Body of a robot's base and shoulder joints, 3,000 a year. Datum: joint axis, z = 0 at the output coupling's face; angles from the port.

- Output bearing: 142 mm, on the gear's 3.5 mm brim, which is as wide and seated at z = 50; twelve M5 on 132 mm.
- Seal carrier: 89 mm, z = 50 to 55.
- Stator: 85 mm, z = 61.5 to 96.5; windings 5.5 mm longer each end. Leads leave capward, port side.
- Rear bearing: 52 x 7 mm, ending at z = 110; 487 N capward (207 from the gear, 280 from the spring that preloads the shaft).
- Side port: axis z = 89.3, face x = 86.7; spigot 119 x 7 mm, ten M6 on 133 mm, one M3 locking screw.
- Circuit board: underside z = 129.5, three M3 at radius 62 mm (60, 180, 300°); rim hot at ±40° and -80°.
- Brake pin: 5 mm, radius 48.5 mm, 136°.
- Sealing ring: 146 mm lip, z = 12.5 to 14.
- Cap: 150 mm, 13° slant, high at the port, z = 148.7 on the axis.

Torque 330 N m; dust and splashes.

The side port opens into the room round the motor, which no straight tool can shape. At 3,000 a year a steel die with a sand core pays, so the housing is gravity die cast in A356 with 3.5 mm walls. It is then milled and painted.

- **Bores:** they step down from the output side, 142, 89, 85, 83 and 52 mm. One clamping cuts them all, which keeps gear, motor and bearing in line.
- **Bulkhead:** 15 mm thick behind the brim's seat, so it holds 10 mm of M5 thread.
- **Motor sleeve:** 4 mm of wall round the stator, tied to the outer wall by ribs.
- **Rear bearing:** it stops on a 1.5 mm ledge. The 487 N shear it with 2 MPa, which is little for A356.
- **Port ring:** 18 mm deep once faced, for the M6 threads.
- **Board:** three posts carry it, and three lugs end 2.5 mm below it to take the heat through soft pads.
- **Window:** 22 mm wide, for the motor's leads.

CAD program (CadQuery, mm):

```python
"""Large housing."""

import math
import cadquery as cq

SHOULDER_HEIGHT = 127.3
UPPER_ARM_OFFSET = 176
PITCH, TAP_DRILL = {3: 0.5, 5: 0.8, 6: 1}, {3: 2.5, 5: 4.2, 6: 5}
LEAD_IN = 0.5
BEARING_PLAY = 0.02
FOOT_HEIGHT = 38
WALL, CAST_CORNER, STOCK = 3.5, 1.6, 1.5  # cast wall, its inside corners, and the machining stock
LIP = 1.5
RING_WALL = 1
SPIGOT = 7
ALIGN_AT, ALIGN_SPOT = 4.2, 6.4
BEARING_WIDTH = 7
REAR_WALL = 8.5
SLEEVE_WALL = 4
WINDOW_CORNER = 5.6
SEAL_PLATE = 5
POST_ANGLES, POST_WIDTH, POST_THREAD = (60, 180, 300), 9, 7
RIB_ANGLES, RIB_THICK, RIB_DEPTH = (100, 118, 155, 205, 232, 260), 3, 4
PHASE_ANGLES, SINK_GAP, SINK_ROOT, SINK_CUT = (-40, -80, 40), 2.5, 10, 11.113  # the half bridges, and the cast lugs that cool them through gap pads
PIN_ANGLE = 136
PIN_D = 5
PIN_HOLE = 28
PIN_BOSS = 10
PIN_SPOT = 12

# The axis is z, from the face of the output coupling toward the cap; the side port looks along x.
d, barrel_z, seam, slant, blend = 150, 14, 166, 13, 10
port_d, port_z, port_x, post_r = 148, SHOULDER_HEIGHT - FOOT_HEIGHT, UPPER_ARM_OFFSET - SHOULDER_HEIGHT + FOOT_HEIGHT, 62
port_bore, port_flange, circle, screw, thread, align_length = 119, 18, 133, 6, 12, 12
gear_d, gear_circle, gear_screw, gear_screw_length, ring_width, brim, bulkhead = 142, 132, 5, 35, 23.5, 3.5, 15
hub_z, spline_width = 9, 14
stator_d, stack, coil, window, post_height = 85, 35, 5.5, 22, 18
bearing = (40, 52)

r = d / 2
port = cq.Plane(origin=(port_x, 0, port_z), xDir=(0, 0, -1), normal=(1, 0, 0))
screw_angles = [side * 30 * (k + 1) for side in (1, -1) for k in range(5)]
align_seat = port_bore / 2 - 2 + align_length

# levels of the parts, stacked up from the output face
ring_z = hub_z + spline_width
seat_z = ring_z + ring_width + brim
stack_z = seat_z + SEAL_PLATE + 1 + coil
rear_z = stack_z + stack + coil + 1
deck_z = rear_z + REAR_WALL
board_z = deck_z + post_height
pin_z = deck_z
sleeve_r = stator_d / 2 + SLEEVE_WALL
pin_r = sleeve_r + 2
deck_r = pin_r - 0.5  # the star turns over this face
face_r = r - WALL - 1  # posts and lugs are faced out to here
window_x = bearing[1] / 2 + 3
barrel_start = barrel_z - LIP


def polar(radius, angle, *z):
    return (radius * math.cos(math.radians(angle)), radius * math.sin(math.radians(angle)), *z)


def spaced(count, start=0):
    return [start + 360 * k / count for k in range(count)]


def around(radius, angles, z=0):
    return [cq.Location((0, 0, 0), (0, 0, 1), angle) * cq.Location((radius, 0, z)) for angle in angles]


def chamfered(points):
    """The corners of an outline; a third number on a corner is its chamfer."""
    out = []
    for k, (x, z, *size) in enumerate(points):
        for other in (points[k - 1], points[(k + 1) % len(points)]) if size else ():
            share = size[0] / math.dist((x, z), other[:2])
            out.append((x + (other[0] - x) * share, z + (other[1] - z) * share))
        out += [] if size else [(x, z)]
    return out


def make_round(points):
    """A round piece, from its corners (radius, height)."""
    return cq.Workplane("XZ").polyline(chamfered(points)).close().revolve(360, (0, 0, 0), (0, 1, 0)).val()


def prism(sketch, low, high):
    return cq.Workplane("XY", origin=(0, 0, low)).placeSketch(sketch).extrude(high - low)


def tapped(size, length):
    """A blind tapped hole, downward from z = 0."""
    drill, depth = TAP_DRILL[size] / 2, length + 2.5 * PITCH[size]
    return make_round([(0, 0), (size / 2, 0), (size / 2, -length), (drill, -length), (drill, -depth),
                       (0, -depth - drill * math.tan(math.radians(20)))])


def holes(plane, places, hole):
    return cq.Workplane(plane).pushPoints(places).eachpoint(lambda place: hole.moved(place), True)


def posts(start, end, width=POST_WIDTH):
    """The three ribs that carry the board and the standoffs."""
    return cq.Sketch().push(around((start + end) / 2, POST_ANGLES)).slot(end - start - width, width)


def sink_lugs(start):
    """The three lugs that lead the half bridges' heat into the casting."""
    return (
        cq.Sketch()
        .push(around((start + r - 1) / 2, PHASE_ANGLES))
        .rect(r - 1 - start, POST_WIDTH)
        .reset()
        .vertices()
        .fillet(CAST_CORNER)
    )


def barrel_skin():
    """Barrel and side port, blended into each other, with stock on the two machined ends."""
    barrel = cq.Workplane(cq.Plane((0, 0, port_z), (-1, 0, 0), (0, 0, 1))).cylinder(2 * d, r)
    side_port = cq.Workplane(cq.Plane((0, 0, port_z), (0, 0, -1), (1, 0, 0))).cylinder(
        d, port_d / 2, centered=(True, True, False)
    )
    slope = math.tan(math.radians(slant))
    low, end = barrel_start - STOCK, port_x + STOCK
    side_view = (
        cq.Workplane("XZ", origin=(0, d, 0))
        .polyline([(-d, low), (end, low), (end, seam + (end - r) * slope), (-d, seam - (d + r) * slope)])
        .close()
        .extrude(2 * d)
    )
    return barrel.union(side_port).edges("%BSPLINE").fillet(blend).intersect(side_view)


def port_room():
    inside, mouth = port_d / 2 - WALL, port_bore / 2 - STOCK
    return make_round([(0, 20), (mouth, 20), (mouth, -port_flange), (inside, -port_flange, 2),
                       (inside, -port_x), (0, -port_x)]).moved(port.location)


def gallery():
    """The three cast pockets between the motor's sleeve and the ribbed wall."""
    floor, wall = seat_z + bulkhead, r - WALL
    start, end = sleeve_r - POST_WIDTH, r + 2
    plan = (
        cq.Sketch()
        .push(around(0, [180]))
        .circle(wall)
        .circle(sleeve_r, mode="s")
        .push(around((start + end) / 2, POST_ANGLES))
        .slot(end - start - POST_WIDTH, POST_WIDTH, mode="s")
        .push(around(pin_r - 4, [PIN_ANGLE]))
        .slot(8, PIN_BOSS, mode="s")
        .push(around(wall, RIB_ANGLES))
        .slot(2 * RIB_DEPTH - RIB_THICK, RIB_THICK, mode="s")
        .reset()
        .vertices()
        .filter(lambda v: round(math.hypot(v.X, v.Y), 2) in (wall, sleeve_r))
        .fillet(CAST_CORNER + 0.4)
        .reset()
    )
    return prism(plan, floor, deck_z + STOCK).edges("<Z").fillet(CAST_CORNER)


def housing_core():
    """All that is cast hollow in a housing: the port, the room round and over the motor's sleeve, and the bores less their stock."""
    floor, deck = seat_z + bulkhead, deck_z + STOCK
    gear, motor, shaft = gear_d / 2 - STOCK, stator_d / 2 - 1 - STOCK, bearing[1] / 2 - 2 - STOCK
    over_deck = cq.Workplane(cq.Plane((0, 0, deck), (-1, 0, 0), (0, 0, 1))).cylinder(
        seam + 20 - deck, r - WALL, centered=(True, True, False)
    )
    return (
        cq.Workplane(obj=port_room())
        .cut(make_round([(0, 0), (r - 0.5, 0), (r - 0.5, floor, 1.5), (sleeve_r + 4, floor), (sleeve_r + 4, deck), (0, deck)]))
        .cut(prism(posts(sleeve_r - POST_WIDTH, r + 4, POST_WIDTH + 6), floor, deck))
        .union(over_deck)
        .union(gallery())
        .cut(prism(posts(pin_r, r + 10), deck, deck + post_height))
        .cut(prism(sink_lugs(sleeve_r - 3), deck - SINK_ROOT, deck))
        .cut(prism(sink_lugs(pin_r), deck, board_z - SINK_GAP + STOCK))
        .union(make_round([(0, -20), (gear, -20), (gear, seat_z - STOCK), (motor, seat_z - STOCK), (motor, rear_z - STOCK),
                           (shaft, rear_z - STOCK), (shaft, deck_z + 5), (0, deck_z + 5)]))
    )


# Diameter and floor of the coaxial bores, from the output side: gear, seal plate, stator, windings, rear bearing, shaft.
housing_bores = [(gear_d, seat_z), (stator_d + 4, seat_z + SEAL_PLATE), (stator_d, stack_z + stack), (stator_d - 2, rear_z),
                 (bearing[1] + BEARING_PLAY, rear_z + BEARING_WIDTH), (bearing[1] - 4, deck_z + STOCK + 0.5)]
gear_thread = gear_screw_length - (ring_width - 1 + brim) + 1

bores, mouth = [(0, 0)], barrel_start
bores += [(r + 15, 0), (r + 15, barrel_z), (r - 2 * RING_WALL, barrel_z), (r - 2 * RING_WALL, mouth)]
for k, (bore, floor) in enumerate(housing_bores):
    bores += [(bore / 2, mouth) if k in (3, 5) else (bore / 2, mouth, LEAD_IN), (bore / 2, floor)]
    mouth = floor

housing = barrel_skin().cut(housing_core()).cut(make_round([*bores, (0, mouth)]))

# machined faces of the deck, the posts and the lugs
housing = housing.cut(cq.Workplane("XY", origin=(0, 0, deck_z)).circle(deck_r).extrude(STOCK + 0.5))
housing = housing.cut(cq.Workplane("XY", origin=(0, 0, board_z)).circle(face_r).extrude(STOCK + 0.5))
sink_faces = cq.Sketch().push(around(face_r - 15, PHASE_ANGLES)).slot(30 - SINK_CUT, SINK_CUT)
housing = housing.cut(prism(sink_faces, board_z - SINK_GAP, board_z))

# The machined face and pilot bore of a coupling
pilot_r = port_bore / 2
pilot_bore = make_round([(0, 4), (r + 6, 4), (r + 6, 0), (pilot_r, 0, LEAD_IN), (pilot_r, -SPIGOT - 1), (0, -SPIGOT - 1)])
housing = housing.cut(pilot_bore.moved(port.location))

# the ring of threads, and one for the alignment screw
housing = housing.cut(holes(port, around(circle / 2, screw_angles), tapped(screw, thread)))
# The spot face and the thread of an alignment screw, from the head's seat inward.
alignment_hole = make_round([(0, 9), (ALIGN_SPOT / 2, 9), (ALIGN_SPOT / 2, 0), (1.5, 0), (1.5, -align_length), (0, -align_length)])
housing = housing.cut(alignment_hole.moved(cq.Location((port_x - ALIGN_AT, 0, port_z + align_seat))))

gear_hole = tapped(gear_screw, gear_thread).moved(cq.Location((0, 0, 0), (1, 0, 0), 180))
housing = housing.cut(holes(cq.Plane.XY(), around(gear_circle / 2, spaced(12, 15), seat_z), gear_hole))
housing = housing.cut(holes(cq.Plane.XY(), around(post_r, POST_ANGLES, board_z), tapped(3, POST_THREAD)))

pin_place = cq.Workplane("XY", origin=polar(pin_r, PIN_ANGLE, pin_z))
housing = housing.cut(pin_place.circle(PIN_SPOT / 2).extrude(deck_z - pin_z + STOCK + 0.5))
housing = housing.cut(pin_place.circle(PIN_D / 2).extrude(-PIN_HOLE))

# the motor's leads and plug go through this window ahead of the stator
lead_window = (
    cq.Workplane("XY", origin=(window_x, 0, rear_z - coil))
    .box(sleeve_r + WINDOW_CORNER - window_x, window, coil + REAR_WALL + STOCK, centered=(False, True, False))
    .edges("|Z")
    .fillet(WINDOW_CORNER)
)
housing = housing.cut(lead_window)

result = housing
```
